- One of two side walls of the box round a firefighting robot's hose inlets. It also carries one hinge of the hose flap and the catch that holds the flap shut.
- Datum: y 0 at the hull's rear face, negative to the rear; z from the ground; x from the middle.
- Shelves between the two walls: 454 mm long, 4 mm thick, outer faces at z 178 and z 420.
- Front panel of the box: rear face at y −74.
- Hinge bracket: 8 mm thick, stands on the wall's top edge from y −70 to −15. It carries half of a flap of about 6 kg.
- Catch: a ball plunger M16 × 24, pushing with 50 to 110 N, on an axis along x at y −60, z 288.
- The flap's lugs swing past at x ±236.
- Heat to 1000 °C with the flap shut, and water.
- 120 a year.

The shelves and the panel set the outline, 74 × 242 mm. What is left to choose is the thickness, and the catch and the hinge settle it.

I take 8 mm stainless 304. An M16 thread then has four full turns in the plate, plenty for a 110 N plunger, and the plunger can be screwed in or out to adjust its bite. The hinge bracket is also 8 mm thick, so it stands flush on the top edge and can be welded along both faces. The outer weld is then ground flush, because the flap's lug passes over it with only 1 mm to spare.

With its inner face against the shelves at x 227, the wall ends at x 235, 1 mm clear of the swinging lugs.

The blank is laser-cut, and its one hole is then drilled and tapped. That hole leaves 6 mm of metal to the rear edge. It goes right through, so the same piece serves left and right.

The part in CadQuery (millimetres):

```python
"""Inlet box side, drawn flat: x here is the brief's y, y is its z, and the thickness runs along z from 0."""

from math import atan2, cos, degrees, dist, radians, sin
import cadquery as cq


def polar(start, length, angle):
    return start[0] + length * cos(radians(angle)), start[1] + length * sin(radians(angle))


def heading(a, b):
    return degrees(atan2(b[1] - a[1], b[0] - a[0]))


LUG_T = 8
BOX_Y = -74
BOX_Z = (178, 420)
FLAP_HINGE = (-55, 445)
STAY_PIN = (-212, 499)
HOOK_HOLE = (STAY_PIN[0], 450)
CATCH = polar(FLAP_HINGE, dist(FLAP_HINGE, HOOK_HOLE), heading(FLAP_HINGE, HOOK_HOLE) + 90)  # a sprung ball, where the shut hook's hole lies
CATCH_D = 16


result = (
    cq.Workplane("XY")
    .moveTo(BOX_Y, BOX_Z[0])
    .rect(-BOX_Y, BOX_Z[1] - BOX_Z[0], centered=False)
    .pushPoints([CATCH])
    .circle(CATCH_D / 2)
    .extrude(LUG_T)
)
```
